A spindle in a servo gearbox takes torque from a bronze wheel and hands it on, through its own teeth, to a spur wheel.

Heights are from the lower bush's flange face. The upper bush's flange face is at 16.5 mm. Both bushes are lined, with a 3 mm bore 4 mm long. Keep 0.15 mm of end play at each end. The bronze wheel has a 4 mm bore and lies from 0.25 to 5.25 mm. The driven wheel lies from 7.85 to 11.45 mm: 40 teeth, module 0.4, profile shift -0.4, 10.4 mm between axes, ratio 3.33 : 1.

Peak torque is 0.5 N·m and top speed 273 rpm, in grease. Make 3,000 a year.

The ratio asks for 12 teeth. Uncorrected they would be undercut, so they get a profile shift of +0.4, which also matches the wheel's -0.4. The root is then only 4.1 mm across. A bore for a 3 mm pin would leave a wall of about 0.5 mm, so the pinion is solid and has its own journals, 2.96 mm across and 3.7 mm long.

From below come the journal, the seat for the bronze wheel, 6.75 mm of teeth, a 4 mm neck and the upper journal. The teeth cover the driven wheel with room at both sides, and their lower end is the shoulder for the bronze wheel.

The seat has a straight knurl, 4.08 mm over its crests, that cuts into the 4 mm bronze bore. A 3.99 mm land leads it in and centres the wheel.

16MnCr5 is turned, knurled, hobbed and case-hardened; journals and land are then ground in one holding, so that wheel and teeth run true.

The part in FreeCAD (millimetres):

```python
"""First pinion. Cut on its own spindle: journal, seat for the worm wheel, teeth, neck, journal.

The part's z = 0 is its lower shoulder, 0.15 above the lower bush's flange face; +Z points to the upper bush.
CASE_H and the heights that end in _Z count from the gearcase's back, 5.75 below that flange face.
"""

import FreeCAD as App
import Part
from FreeCAD import Vector
from math import acos, atan, cos, pi, radians, sin, sqrt, tan

CASE_H = 25
MOTOR_Z = 8.5
BUSH_BOSS_Z = 5
COVER_BOSS_H = 2  # inside, over the spindles
BUSH_FLANGE_T = 0.75
SHIM_T = 0.5
END_PLAY = 0.15  # at each end of a spindle and of the output shaft
PRESSURE_ANGLE = 20
BACKLASH = 0.03
PINION_TEETH, SHIFT, TIP_CUT = 12, 0.4, 0.1  # in modules; the pinions' tips are turned down, for a land of 0.4 modules or more
FIRST_PINION = dict(module=0.4, teeth=PINION_TEETH, shift=SHIFT)
WORM_WHEEL_W = 5
SECOND_WHEEL_W = 4.6
WORM_WHEEL_BORE = 4
KNURL_GRIP = 0.08  # over the crests of a hard, straight knurl, which cuts into a softer bore; drawn round
LAND_L, LAND_PLAY = 1.5, 0.01  # a plain, ground land leads each knurl into its wheel, and centres it
JOURNAL_D, JOURNAL_L, NECK_D = 2.96, 3.7, 4
EDGE_BREAK = 0.2


def pitch_r(module, teeth, shift, helix=0):
    return module * teeth / 2 / cos(radians(helix))


def tip_d(gear):
    cut = TIP_CUT if gear["teeth"] == PINION_TEETH else 0
    return 2 * (pitch_r(**gear) + gear["module"] * (1 + gear["shift"] - cut))


COVER_BOSS_Z = CASE_H - COVER_BOSS_H
WORM_WHEEL_Z = MOTOR_Z - WORM_WHEEL_W / 2
CLUSTER_TOP_Z = COVER_BOSS_Z - SHIM_T - END_PLAY
SECOND_WHEEL_Z = CLUSTER_TOP_Z - SECOND_WHEEL_W
FIRST_PINION_Z = BUSH_BOSS_Z + BUSH_FLANGE_T + END_PLAY
FIRST_PINION_L = COVER_BOSS_Z - BUSH_FLANGE_T - END_PLAY - FIRST_PINION_Z  # between its shoulders
FIRST_TEETH = (WORM_WHEEL_Z + WORM_WHEEL_W - FIRST_PINION_Z, SECOND_WHEEL_Z - FIRST_PINION_Z)


def gear_outline(module, teeth, shift, helix=0):
    """Involute teeth with round roots; the first tooth points along X."""
    r, alpha = pitch_r(module, teeth, shift, helix), radians(PRESSURE_ANGLE)
    base, tip, root = r * cos(alpha), tip_d(dict(module=module, teeth=teeth, shift=shift, helix=helix)) / 2, r - module * (1.25 - shift)
    half = (pi / 2 + 2 * shift * tan(alpha) - BACKLASH / module) / teeth + tan(alpha) - alpha
    rolls = [tan(acos(base / tip)) * k / 5 for k in (0, 2, 3, 4, 5)]
    flank = [(base * sqrt(1 + t * t), half - t + atan(t)) for t in rolls]

    def at(radius, angle):
        return Vector(radius * cos(angle), radius * sin(angle), 0)

    def spline(points):
        curve = Part.BSplineCurve()
        curve.interpolate(points)
        return curve.toShape()

    edges = []
    for k in range(teeth):
        a, step = 2 * pi * k / teeth, 2 * pi / teeth
        rising, falling = [at(p, a - b) for p, b in flank], [at(p, a + b) for p, b in reversed(flank)]
        edges += [
            spline(rising),
            Part.Arc(rising[-1], at(tip, a), falling[0]).toShape(),
            spline(falling),
            Part.Arc(falling[-1], at(root, a + step / 2), at(base, a + step - half)).toShape(),
        ]
    return Part.Face(Part.Wire(edges))


def shank(d, start, end, lead_in=EDGE_BREAK):
    """A round shank from z = start, chamfered at z = end."""
    way = 1 if end > start else -1
    back, axis = end - way * lead_in, Vector(0, 0, way)
    body = Part.makeCylinder(d / 2, abs(back - start), Vector(0, 0, start), axis)
    return body.fuse(Part.makeCone(d / 2, d / 2 - lead_in, lead_in, Vector(0, 0, back), axis))


def wheel_seat(hole, shoulder, end):
    """The seat for a wheel with that bore: the knurl from the shoulder on, then the land at the end that goes in first."""
    way = 1 if end > shoulder else -1
    step = end - way * LAND_L
    knurl = Part.makeCylinder((hole + KNURL_GRIP) / 2, abs(step - shoulder), Vector(0, 0, shoulder), Vector(0, 0, way))
    return knurl.fuse(shank(hole - LAND_PLAY, step, end, EDGE_BREAK / 2))


low, high = FIRST_TEETH
outline = gear_outline(**FIRST_PINION).translated(Vector(0, 0, low))
pinion = outline.extrude(Vector(0, 0, high - low))
pinion = pinion.fuse(wheel_seat(WORM_WHEEL_BORE, low, 0))
pinion = pinion.fuse(shank(NECK_D, high, FIRST_PINION_L, EDGE_BREAK / 2))
pinion = pinion.fuse(shank(JOURNAL_D, 0, -JOURNAL_L))
pinion = pinion.fuse(shank(JOURNAL_D, FIRST_PINION_L, FIRST_PINION_L + JOURNAL_L))

result = pinion
Part.show(result)
```
